The outer link of a palletizing robot joins elbow and wrist, whose upright axes are 1,000 mm apart, and carries 50 kg centred up to 100 mm beyond the wrist. Heights count from the top of the elbow reducer's flange, which is 183 mm across and 18 mm thick, with a 152 mm pilot below and 16 M8 screws on 168 mm. At the wrist a gearbox (pilot 72 mm, 12 M4 on 102 mm) seats from below at -84 mm, and a 60 mm square motor (pilot 50 mm, M5 on 70 mm) from above at -48 mm. The inner link's underside passes at +24 mm. Under it, two rubber stops 125 mm from the elbow axis must catch this link, with about 33 kN in a crash. A cover closes the elbow reducer from below at -50 mm (152 mm spigot, 8 M5 on 163 mm). An 8 mm gauge pin sets each joint's zero, 98 mm from the elbow axis and 60 mm from the wrist's. Cables and a 38 mm deep valve go inside; 100 a year in dusty halls.

Two bored hubs, a hollow beam and a stop in one piece suit a sand casting round a core at 100 a year. Ductile iron takes the blow of the stops. Both hubs are then milled from above and below.

The beam tapers from 106 to 88 mm in width and is 63 mm deep at its shallowest, with 7 mm top and bottom walls. Near the elbow, at the first cable opening, load and own weight bend it with about 520 N m. The section modulus there is some 32,000 mm³, so the stress is about 16 MPa, and a quick stop adds under half. Side ribs run out from the elbow drum and die away about 370 mm from its axis.

The stop is a cast dog, 58 x 64 mm, on top of the beam and centred 129 mm from the axis. Its top is at +20 mm, 4 mm under the inner link. Two windows with milled pads give access to cables and valve, and five 9 mm holes drain the beam.

The 8 mm hole for the wrist's gauge pin stands 940 mm from the elbow axis. If the hollow ran on to there, half the hole's width would break into it after 7 mm of iron, and the drill would run off. So the hollow ends at 930 mm, which leaves 6 mm of iron beside the hole. Four of the drains are under the windows, since they also take the fixture's screws. The fifth is at 915 mm, as the floor falls nearly 4 mm between the last of the four, at 790 mm, and the hollow's end.

CAD program (CadQuery, mm):

```python
"""Forearm."""

import math
import cadquery as cq

FORE_L = 1000
PITCH = {4: 0.7, 5: 0.8, 8: 1.25}
TAP_DRILL = {4: 3.3, 5: 4.2, 8: 6.8}
POINT = 0.3  # a 118 degree drill's point, in diameters
LEAD_IN = 0.8
DRAFT_ANGLE = 1.2
DRAFT, CAST_STOCK, CAST_FILLET = math.tan(math.radians(DRAFT_ANGLE)), 3, 3
WRIST_GATE_FLAT = 0.6
DRAIN_D = 9  # drain holes of the castings, which also take the fixture's screws
DOWEL_D = 8
EDGE_BREAK, RIM_R = 0.5, 1  # on cut edges and on cast rims that a hand meets
GAUGE_D, GAUGE_DEPTH, GAUGE_L = 8, 3, 26  # pin that sets an axis' zero, and its grooves
BRACKET_REAR_LOW = -123
CASE_D, PILOT, CASE_PCD, SEAT_DEPTH = 183, 152, 168, 50  # the elbow's reducer
RECESS_D, SKIRT_D, COVER_D = CASE_D + 1, PILOT + 24, PILOT + 22
CASE_FLANGE_T = 18
CASE_SCREWS = 16
COVER_SCREWS = 8
STOP_EDGE_R = 4
DOG_X, DOG_L, DOG_W, DOG_H = 100, 58, 64, 28  # on the forearm, between the elbow's dampers; its cast top passes under the upper arm
PAD_H, PAD_MARGIN, LID_W, LID_R, LID_SCREW_Y, LID_SCREW_IN, WINDOW_W, WINDOW_IN, WINDOW_R = 2, 2, 68, 8, 27, 10, 38, 20, 10
ROOT_LID_L = 150
WRIST_LID_L = 270
DRUM_D, DRUM_H, DRUM_EDGE_R, FORE_PARTING = 194, 93, 2.5, -42
FORE_TOP, FORE_WALL, FORE_EDGE_R = -8, 7, 8
FORE_ROWS = ((50, 134, -77), (130, 106, -76), (230, 99, -75), (600, 91, -71), (760, 88, -74), (900, 88, -78), (985, 100, -80))  # x, width, underside
FORE_ROOM = (106, 930)  # the hollow ends short of the wrist's gauge hole
END_DRAIN_X = 915  # drains the low end of the hollow; the fixture doesn't use it
RIB_T, RIB_ROOT, RIB_TIP = 24, (30, 176), (400, 90)  # x, width over both ribs
MARK_DEPTH, MARK_H = 1.2, 34
FORE_LIDS = ((245, ROOT_LID_L), (695, WRIST_LID_L))
WRIST_D, WRIST_LOW, WRIST_WELL_D, WRIST_FLOOR, WRIST_SEAT_DEPTH = 113, -84, 86, -48, 22
WAVE_PILOT = 72
WAVE_PCD = 102
WAVE_SCREWS = 12
WRIST_GAUGE_R, WRIST_GAUGE_DEPTH = 60, 20  # the gauge pin goes through a notch of the flange into the forearm
WRIST_MOTOR_PILOT, WRIST_MOTOR_PCD = 50, 70
ELBOW_GAUGE_R = (DRUM_D + GAUGE_D) / 2 - GAUGE_DEPTH
UP, DOWN = 1, -1


def circle_of(pcd, count, z, start=0, x=0):
    angles = [math.radians(start + 360 * k / count) for k in range(count)]
    return [(x + pcd / 2 * math.cos(a), pcd / 2 * math.sin(a), z) for a in angles]


def turned(*corners):
    """Revolves the corners (radius, z) about the Z axis."""
    return cq.Workplane("XZ").polyline(corners).close().revolve(360, (0, 0, 0), (0, 1, 0))


def blind_holes(places, r, depth, core, deep, way):
    """Holes with a drill's point, which go up or down from their places."""
    corners = [(0, 0), (r, 0), (r, depth), (core, depth), (core, deep), (0, deep + 2 * POINT * core)]
    tool = turned(*[(u, way * v) for u, v in corners]).val()
    return cq.Compound.makeCompound([tool.moved(cq.Location(cq.Vector(*p))) for p in places])


def tapped(places, thread, depth, way):
    """Blind threads, drilled three pitches deeper."""
    return blind_holes(places, thread / 2, depth, TAP_DRILL[thread] / 2, depth + 3 * PITCH[thread], way)


def reamed(places, depth, way):
    """Blind dowel holes."""
    return blind_holes(places, DOWEL_D / 2, depth, DOWEL_D / 2 - 0.1, depth + 1, way)


def rim(edge, x, d, z):
    """Whether an edge runs round the upright axis at x, at about this diameter and at this height."""
    def near(p):
        return abs(math.hypot(p.x - x, p.y) - d / 2) < 1.5 and abs(p.z - z) < 0.1

    return edge.geomType() != "LINE" and all(near(edge.positionAt(u)) for u in (0, 0.5, 1))


def rounded_rect(width, height, radius):
    return cq.Sketch().rect(width, height).vertices().fillet(radius)


def beam_section(x, width, top, bottom, parting, radius):
    """A cast beam's section, widest at the parting."""
    low, high = (width / 2 - DRAFT * (parting - bottom), bottom), (width / 2 - DRAFT * (top - parting), top)
    half = [low, (width / 2, parting), high]
    corners = half + [(-u, v) for u, v in half[::-1]]
    face = cq.Face.makeFromWires(cq.Wire.makePolygon([cq.Vector(u, v, 0) for u, v in corners], close=True))
    for u, v in (low, high, (-high[0], top), (-low[0], bottom)):
        corner = min(face.Vertices(), key=lambda p: math.hypot(p.X - u, p.Y - v))
        face = face.fillet2D(radius, [corner])
    return face.moved(cq.Plane.named("YZ", (x, 0, 0)).location).outerWire()


def box_section(x, width, top, bottom, radius):
    return rounded_rect(width, top - bottom, radius).moved(cq.Location(cq.Vector(0, (top + bottom) / 2, x)))


def fore_row(x):
    """Width and underside of the forearm, on a smooth curve through its rows."""
    k = max(i for i, row in enumerate(FORE_ROWS[:-1]) if row[0] <= x)
    a, b = FORE_ROWS[k:k + 2]
    step, t = b[0] - a[0], (x - a[0]) / (b[0] - a[0])

    def slope(i, column):
        rates = [(q[column] - p[column]) / (q[0] - p[0]) for p, q in zip(FORE_ROWS, FORE_ROWS[1:])][max(i - 1, 0):i + 1]
        return 2 * rates[0] * rates[-1] / (rates[0] + rates[-1]) if rates[0] * rates[-1] > 0 else 0

    return [(1 - t) ** 2 * ((1 + 2 * t) * a[c] + t * step * slope(k, c)) + t * t * ((3 - 2 * t) * b[c] + (t - 1) * step * slope(k + 1, c)) for c in (1, 2)]


def drum(d, top, bottom):
    r = d / 2
    return turned((0, bottom), (r - DRAFT * (FORE_PARTING - bottom), bottom), (r, FORE_PARTING), (r - DRAFT * (top - FORE_PARTING), top), (0, top))


def stations(x0, x1, count=16):
    return [x0 + (x1 - x0) * k / count for k in range(count + 1)]


def forearm_skin():
    r = DRUM_D / 2 + DRAFT * FORE_PARTING
    sections = [beam_section(x, fore_row(x)[0], FORE_TOP, fore_row(x)[1], FORE_PARTING, FORE_EDGE_R) for x in stations(FORE_ROWS[0][0], FORE_ROWS[-1][0])]
    beam = cq.Workplane(obj=cq.Solid.makeLoft(sections))
    ribs = cq.Workplane("YZ").placeSketch(
        *[box_section(x, width, FORE_PARTING + RIB_T / 2, FORE_PARTING - RIB_T / 2, RIB_T / 2 - 1) for x, width in (RIB_ROOT, RIB_TIP)]
    ).loft(ruled=True)
    elbow = drum(DRUM_D, 0, -DRUM_H).faces("<Z or >Z").edges().fillet(DRUM_EDGE_R)
    # A faced drum has a sharp lower edge.
    wrist = drum(WRIST_D, FORE_TOP + 2, WRIST_LOW).faces(">Z").edges().fillet(DRUM_EDGE_R).translate((FORE_L, 0, 0))
    flat = (
        cq.Workplane("XZ")
        .polyline([(-r + MARK_DEPTH, 0), (-r - DRAFT * MARK_H, -MARK_H), (-r - 5, -MARK_H), (-r - 5, 0)])
        .close()
        .extrude(30, both=True)
    )
    # A lug with draft and round edges on a flat face of the casting, into which it is filleted.
    lug = (
        cq.Workplane("XY", origin=(DOG_X + DOG_L / 2, 0, FORE_TOP))
        .placeSketch(rounded_rect(DOG_L, DOG_W, STOP_EDGE_R + 2))
        .extrude(DOG_H, taper=DRAFT_ANGLE)
        .faces(">Z").edges().fillet(CAST_FILLET)
    )
    root = cq.selectors.BoxSelector((DOG_X - 1, -DOG_W / 2 - 1, FORE_TOP - 0.1), (DOG_X + DOG_L + 1, DOG_W / 2 + 1, FORE_TOP + 0.1))
    return beam.union(ribs).union(elbow).union(wrist).cut(flat).union(lug).edges(root).fillet(CAST_FILLET)


def forearm_room(rise=PAD_H + 1):
    room = cq.Workplane("YZ").placeSketch(
        *[box_section(x, fore_row(x)[0] - 2 * FORE_WALL - 1, FORE_TOP - FORE_WALL, fore_row(x)[1] + FORE_WALL, 5) for x in stations(*FORE_ROOM, 12)]
    ).loft()
    room = room.faces("|X").edges().fillet(CAST_FILLET)
    for x, length in FORE_LIDS:
        window = (
            cq.Workplane("XY", origin=(x, 0, FORE_TOP - 15))
            .placeSketch(rounded_rect(length - 2 * WINDOW_IN, WINDOW_W, WINDOW_R))
            .extrude(15 + rise)
        )
        room = room.union(window)
    return room


arm = forearm_skin()
for x, length in FORE_LIDS:
    pad = (
        cq.Workplane("XY", origin=(x, 0, FORE_TOP - 1))
        .placeSketch(rounded_rect(length + 2 * PAD_MARGIN, LID_W + 2 * PAD_MARGIN, LID_R + PAD_MARGIN))
        .extrude(1 + PAD_H, taper=2)
        .faces(">Z").edges().chamfer(EDGE_BREAK)
    )
    arm = arm.union(pad)
arm = arm.cut(forearm_room())

gate = cq.Workplane("XY", origin=(FORE_L + WRIST_D / 2 - WRIST_GATE_FLAT, 0, WRIST_LOW)).box(WRIST_D, 2 * WRIST_D, -WRIST_LOW, centered=(False, True, False))
arm = arm.cut(gate)

# Recess and pilot for a cycloidal reducer's case and its cover, and the room under it.
skirt_mouth, skirt_rough = BRACKET_REAR_LOW - 5, -SEAT_DEPTH - CAST_STOCK
reducer_seat = turned(
    (0, 0),
    (RECESS_D / 2, 0),
    (RECESS_D / 2, -CASE_FLANGE_T),
    (PILOT / 2 + LEAD_IN, -CASE_FLANGE_T),
    (PILOT / 2, -CASE_FLANGE_T - LEAD_IN),
    (PILOT / 2, -SEAT_DEPTH + LEAD_IN),
    (PILOT / 2 + LEAD_IN, -SEAT_DEPTH),
    (SKIRT_D / 2, -SEAT_DEPTH),
    (SKIRT_D / 2, skirt_rough - CAST_FILLET),
    (SKIRT_D / 2 + 1.5 * DRAFT * (skirt_rough - skirt_mouth), skirt_mouth),
    (0, skirt_mouth),
)

# The wrist's cast well, whose floor is machined, with the seats of its motor and its reducer.
well_rough = FORE_PARTING + 1
wrist_well = turned(
    (0, 0),
    (WRIST_WELL_D / 2 - 1.5 * DRAFT * well_rough, 0),
    (WRIST_WELL_D / 2, well_rough + CAST_FILLET),
    (WRIST_WELL_D / 2, WRIST_FLOOR),
    (WRIST_MOTOR_PILOT / 2 + LEAD_IN, WRIST_FLOOR),
    (WRIST_MOTOR_PILOT / 2, WRIST_FLOOR - LEAD_IN),
    (WRIST_MOTOR_PILOT / 2, WRIST_LOW + WRIST_SEAT_DEPTH),
    (WAVE_PILOT / 2, WRIST_LOW + WRIST_SEAT_DEPTH),
    (WAVE_PILOT / 2, WRIST_LOW + LEAD_IN),
    (WAVE_PILOT / 2 + LEAD_IN, WRIST_LOW),
    (0, WRIST_LOW),
).translate((FORE_L, 0, 0))
arm = arm.cut(reducer_seat).cut(wrist_well)

# The cast mouths of skirt and wrist well.
arm = arm.edges().filter(lambda e: rim(e, 0, SKIRT_D, -DRUM_H) or rim(e, FORE_L, WRIST_WELL_D, FORE_TOP + 2)).fillet(RIM_R)
arm = arm.edges().filter(lambda e: rim(e, 0, RECESS_D, 0) or rim(e, FORE_L, WRIST_D, WRIST_LOW)).chamfer(EDGE_BREAK)

arm = arm.cut(tapped(circle_of(CASE_PCD, CASE_SCREWS, -CASE_FLANGE_T, 180 / CASE_SCREWS), 8, 15, DOWN))
arm = arm.cut(tapped(circle_of((PILOT + COVER_D) / 2, COVER_SCREWS, -SEAT_DEPTH), 5, 11, UP))
arm = arm.cut(tapped(circle_of(WRIST_MOTOR_PCD, 4, WRIST_FLOOR, 45, FORE_L), 5, 9, DOWN))
arm = arm.cut(tapped(circle_of(WAVE_PCD, WAVE_SCREWS, WRIST_LOW, 180 / WAVE_SCREWS, FORE_L), 4, 12, UP))

# A groove for the gauge pin, open to the outside.
groove = cq.Workplane("XY", origin=(0, -ELBOW_GAUGE_R - GAUGE_D, 0)).slot2D(3 * GAUGE_D, GAUGE_D, 90).extrude(-GAUGE_L)
arm = arm.cut(groove)
arm = arm.cut(reamed([(FORE_L - WRIST_GAUGE_R, 0, WRIST_LOW)], WRIST_GAUGE_DEPTH, UP))

drains = [END_DRAIN_X]
for x, length in FORE_LIDS:
    lid_threads = (
        cq.Workplane("XY", origin=(x, 0, FORE_TOP + PAD_H))
        .rarray(length - 2 * LID_SCREW_IN, 2 * LID_SCREW_Y, 2, 2)
        .circle(5 / 2)
        .extrude(-(FORE_WALL + PAD_H + 1))
    )
    arm = arm.cut(lid_threads)
    drains += [x - length / 2 + 2 * WINDOW_IN, x + length / 2 - 2 * WINDOW_IN]
for u in drains:
    arm = arm.cut(cq.Workplane("XY", origin=(u, 0, fore_row(u)[1] - 1)).circle(DRAIN_D / 2).extrude(FORE_WALL + 3))

result = arm
```
